A turbomolecular pump's 75,000 rpm spindle is located by its lower ball bearing, Ø19 × 6 mm, whose outer ring must stop with its top face 17 mm above the pump base against a 25 N upward preload, and be damped by two 19 × 1 mm O-rings. The part that holds it enters the aluminium body from below, where the bore is Ø44.2 up to a shoulder at 7.5 mm and Ø40.4 above; a screwed cover presses on it at 4.5 mm, with a Ø18.8 boss reaching 10.9 mm, while the body's own face is at 4.55 mm, and the cover's 44 × 1.5 mm O-ring needs an inner wall. A Ø10 sleeve spins through the middle and the motor winding begins at 22 mm; the space is at backing pressure and may reach 80 °C, and 1,200 pumps are built a year.

The bearing bore must run true to the outside, so both are turned in one chucking from 6061-T6 bar. Being aluminium like the body, the housing keeps its 0.02 mm radial fit there when baked. The bearing bore is Ø19.12, 0.06 mm clear of the ring all round, so rubber carries the bearing sideways and can damp it. Two grooves, 12.5 and 15.5 mm up, have Ø20.6 floors and squeeze the 1 mm cords to 0.8 mm. At 17 mm the bore narrows to Ø16, a stop 1.5 mm wide for the outer ring that clears the spinning sleeve by 3 mm. The housing ends at 19 mm, 3 mm below the winding. A Ø44 flange, 3 mm thick, lies between the body's shoulder and the cover. It stands 0.05 mm proud of the body's face, so the cover clamps it firmly, and its rim is the O-ring's inner wall. Lead-ins 0.8 mm long guide housing and bearing home.

The part in build123d (millimetres):

```python
"""Bearing housing."""

from build123d import *

COVER_T = 4.5
MOTOR_R = 20
ENTRY_R = MOTOR_R + 0.2
BEARING_R = 9.5
BEARING_W = 6
LOWER_Z = 11
SHOULDER_R, DAMPER_PLAY, DAMPER_DEEP, DAMPER_W, DAMPERS = 8, 0.06, 0.8, 1.5, (1.5, 4.5)
LEAD_R, LEAD_L = 0.3, 0.8  # lead-ins of seats and bores
HOUSING_R, HOUSING_FLANGE = 22, 7.5


def band(r0, r1, z0, z1):
    return [(r0, z0), (r1, z0), (r1, z1), (r0, z1)]


def turned(profile, *grooves):
    with BuildPart() as piece:
        with BuildSketch(Plane.XZ):
            Polygon(*profile, align=None)
            for groove in grooves:
                Polygon(*groove, align=None, mode=Mode.SUBTRACT)
        revolve(axis=Axis.Z)
    return piece.part


def damper_grooves(r, z):
    return [band(SHOULDER_R, r + DAMPER_DEEP, z + at - DAMPER_W / 2, z + at + DAMPER_W / 2) for at in DAMPERS]


LOWER_SEAT_R = BEARING_R + DAMPER_PLAY
HOUSING_TOP = LOWER_Z + BEARING_W + 2
HOUSING_OUT = [(MOTOR_R - 0.5, HOUSING_TOP), (ENTRY_R - 0.02, HOUSING_TOP - LEAD_L), (ENTRY_R - 0.02, HOUSING_FLANGE),
               (HOUSING_R, HOUSING_FLANGE), (HOUSING_R, COVER_T)]
HOUSING_IN = [(LOWER_SEAT_R + LEAD_R, COVER_T), (LOWER_SEAT_R, COVER_T + LEAD_L), (LOWER_SEAT_R, LOWER_Z + BEARING_W),
              (SHOULDER_R, LOWER_Z + BEARING_W), (SHOULDER_R, HOUSING_TOP)]

result = turned(HOUSING_OUT + HOUSING_IN, *damper_grooves(BEARING_R, LOWER_Z))
```
